This piece closes one end of a robot cell's floor frame and passes the frame's load to two levelling feet. Heights are from the floor, widths from the centre line. Behind it end two beams, 40 × 100 mm, centred at ±85 and standing 48 to 148 mm high, and two side rails, 80 mm wide, from 303 to 383 and 48 to 108 mm high. The deck ends there too: a 12 mm plate out to ±145, 148 to 160 mm high, and beside it 3 mm sheet covers that lie at 148 mm out to ±321 and slope down to 110 mm at ±371. In front, a lug at ±334, 56 to 71 mm high, carries each foot 32 mm out from the face, with up to 4 kN. Attachments are held by M8 screws at (±40, 134) and (±50, 68), and by four each side at ±182 and ±231, 99 and 125 mm high. At the cell's rear end, each of those outer groups holds a floor bracket, which is pulled down with up to 1.8 kN, 75 mm out from the face. Cables pass on the centre line between 78 and 132 mm. Yearly need: 400.

One flat plate can join all four tube ends, hold the foot lugs and take the M8 threads, so I cut it by laser from 10 mm S235. Ten millimetres gives the M8 threads 1.25 diameters of engagement, without nuts behind the plate that nobody could reach after welding. A floor bracket's couple, 1.8 kN × 75 mm = 135 N·m, tips it about the plate's lower edge at 85 mm. The two screws 40 mm above that edge take at most 135 / 0.04 / 2 = 1,700 N each, and such a thread bears over 20 kN. No tube backs the plate there, so half the couple goes each way as a twist in its 69 × 10 mm section: about 32 N/mm², of the 135 at which S235 yields in shear.

The outline is 766 mm wide and comes down to 48 mm behind each foot. There the lug lies in front of the side rail's end, so its couple, 4 kN × 32 mm = 128 N·m, goes into the rail's walls and doesn't bend the plate alone. The lower edge steps up to 85 mm between beams and rails. The cable slot is 30 × 54 mm with 12 mm corners. Two tabs rise to 172 mm, and six 5 mm holes lie near the top edge. Threads are cut in a jig; coating follows welding.

CAD program (OpenSCAD, mm):

```openscad
// End plate.

$fn = 96;

DECK_Z = 160;
END_T = 10;
BASE_X = 383;
BASE_LOW = 48;
RAIL_H = 60;
DECK_X = 322;
ANCHOR_X = 206.5;
ANCHOR_BOLTS = [for (x = [-24.5, 24.5], z = [99, 125]) [x, z]];
MAST_BOLTS = [[-40, 134], [40, 134], [-50, 68], [50, 68]];
TOP_Z = 172;
eps = 0.01;

// A rectangle between two corners, with corner radius r.
module block(x0, x1, y0, y1, r) {
    translate([x0, y0])
        offset(r = r) offset(delta = -r)
            square([x1 - x0, y1 - y0]);
}

module bore(d, at) {
    for (p = at)
        translate(p) circle(d = d);
}

module cable_slot() {
    block(-15, 15, 78, 132, 12);
}

// The notch runs out past the top edge, so only its lower corners are rounded.
module mast_notch() {
    r = 2;
    block(-38, 38, DECK_Z - 8, TOP_Z + r + eps, r);
}

half = [
    [105, BASE_LOW], [105, 85], [285, 85], [285, BASE_LOW],
    [BASE_X, BASE_LOW], [BASE_X, BASE_LOW + RAIL_H],
    [DECK_X, 154], [108, 154], [108, TOP_Z]
];

module plate() {
    rotate([90, 0, 0])
        linear_extrude(height = END_T)
            difference() {
                polygon(concat(
                    half,
                    [for (i = [len(half) - 1 : -1 : 0]) [-half[i][0], half[i][1]]]
                ));
                mast_notch();
                bore(8, MAST_BOLTS);
                for (side = [-1, 1]) {
                    translate([side * ANCHOR_X, 0]) bore(8, ANCHOR_BOLTS);
                    bore(5, [for (p = [[92, 152], [115, 146], [290, 146]]) [side * p[0], p[1]]]);
                }
                cable_slot();
            }
}

plate();
```
